Design the side member that carries the roof of an outdoor cleaning robot. One runs along each side, between a rear and a main post.

The posts are 38.1 mm square steel tubes, 1,000 mm apart between centrelines, and their tops are to be level with the member's top. A sheet-metal bearer lies across both members and holds the roof and its sensor mast. It is fixed to each with two M6 screws from above, at 340.95 and 560.95 mm from the rear post's front face, and must lie flat. The inside can't be reached once the frame is welded.

Somebody may lean on the roof: allow 500 N at the middle of each member. The frame lives outdoors. We need 200 members a year.

The span between the posts' faces is 1,000 − 38.1 = 961.9 mm, and that is the length I saw. Square tube of 38.1 by 2.5 mm in S235 matches the posts, so both ends are square cuts with a weld all round and the tops come out level.

Leaning is a mild load. As a beam resting freely at its ends it sees 500 × 962 / 4 = 120 N m, which is about 33 MPa, and about the same where the top wall is drilled, as the moment is smaller there.

The bearer's screws need threads in a closed tube. I drill two 9 mm holes in the top face and countersink them to 11 mm for M6 rivet nuts, whose heads then lie flush under the bearer. The holes are made in a jig on the loose tube, where they are easy to place, and the rail is coated after welding.

CAD program (CadQuery, mm):

```python
"""Top rail. x runs forward along the tube's axis; x = 0 lies 420.95 ahead of the rear post's front face. z is up."""

import cadquery as cq

TUBE, TUBE_WALL = 38.1, 2.5  # upper frame tube, 1 1/2 inch square
RIVET_NUT = (9, 11, 13)  # hole, countersunk head and length of the M6 rivet nuts in the tubes
SIDES = (-1, 1)  # right, left
RAIL_Y = 460
REAR_POST_X = -440
MAIN_POST_X = 560
BEARER_SCREWS = [(x, s * RAIL_Y) for x in (-80, 140) for s in SIDES]


def box_tube(length, start, high=TUBE, wall=TUBE_WALL, nuts=()):
    """A length of box tube along x from start, with a countersunk hole in its top at each place of a rivet nut."""
    profile = cq.Workplane("YZ", origin=(start, 0, 0))
    bore = profile.rect(TUBE - 2 * wall, high - 2 * wall).extrude(length).edges("|X").fillet(wall)
    tube = profile.rect(TUBE, high).extrude(length).edges("|X").fillet(2 * wall).cut(bore)
    if nuts:
        tube = (
            tube.faces(">Z")
            .workplane(origin=(0, 0, 0))
            .pushPoints(nuts)
            .cskHole(RIVET_NUT[0], RIVET_NUT[1], 90, depth=high / 2)
        )
    return tube


POST_HALF = TUBE / 2

x0 = REAR_POST_X
x1 = MAIN_POST_X
nuts = [(x, 0) for x, y in BEARER_SCREWS if y > 0]

result = box_tube(x1 - x0 - TUBE, x0 + POST_HALF, nuts=nuts)
```
